Two like non-return valves let compressed gas out of a dry vacuum pump, and one of them keeps air from running back when it stops. This is their moving part.
- Seat: a flat aluminium face with a 5.5 mm hole, at the bottom of a plain bore 12.5 mm in diameter and 5.5 mm long.
- Spring: 6.5 mm outside diameter, 0.28 N on the closed valve, which opens it at 0.12 bar.
- Stop: a flat ring, 7.5 to 12 mm in diameter, 6 mm above the seat. The valve should lift 1.5 mm.
- Gas must pass round the head with more area than the hole has.
- Closed, it holds 1.5 bar from above.
- Hot air and water vapour, no oil, for up to 15,000 running hours.
- Make 10,000 a year.

Rubber seals on a plain milled face, where a metal disc would need lapping. FKM withstands hot air for long periods. The head is compression-moulded in one piece, with its flash on the rim, away from the sealing face.

The disc is 8.5 mm across and laps the 5.5 mm hole by 1.5 mm all round. It is 2.5 mm thick, to span the hole under 0.15 × 23.8 = 3.6 N of back pressure.

Three lugs reach out to 12 mm diameter and guide the head in the 12.5 mm bore. They stand 2 mm above the disc and keep the spring in the middle. Being 4.5 mm tall, they meet the stop after 6 - 4.5 = 1.5 mm of lift. That opens π × 5.5 × 1.5 = 26 mm² round the hole's edge, slightly more than the hole's 23.8 mm².

Between the 2.4 mm lugs, about 50 mm² stays open past the disc.

The part in CadQuery (millimetres):

```python
"""Valve head."""

import cadquery as cq

HEAD_T = 2.5
LUG_H = 4.5
VALVE_BORE = 12.5

# three lugs guide it, centre the spring and stop its lift
head = (
    cq.Workplane("XY")
    .polarArray(5, 0, 360, 3)
    .rect(2.4, 2.4)
    .extrude(LUG_H)
    .intersect(cq.Workplane("XY").circle((VALVE_BORE - 0.5) / 2).extrude(LUG_H))
    .union(cq.Workplane("XY").circle(8.5 / 2).extrude(HEAD_T))
)

result = head
```
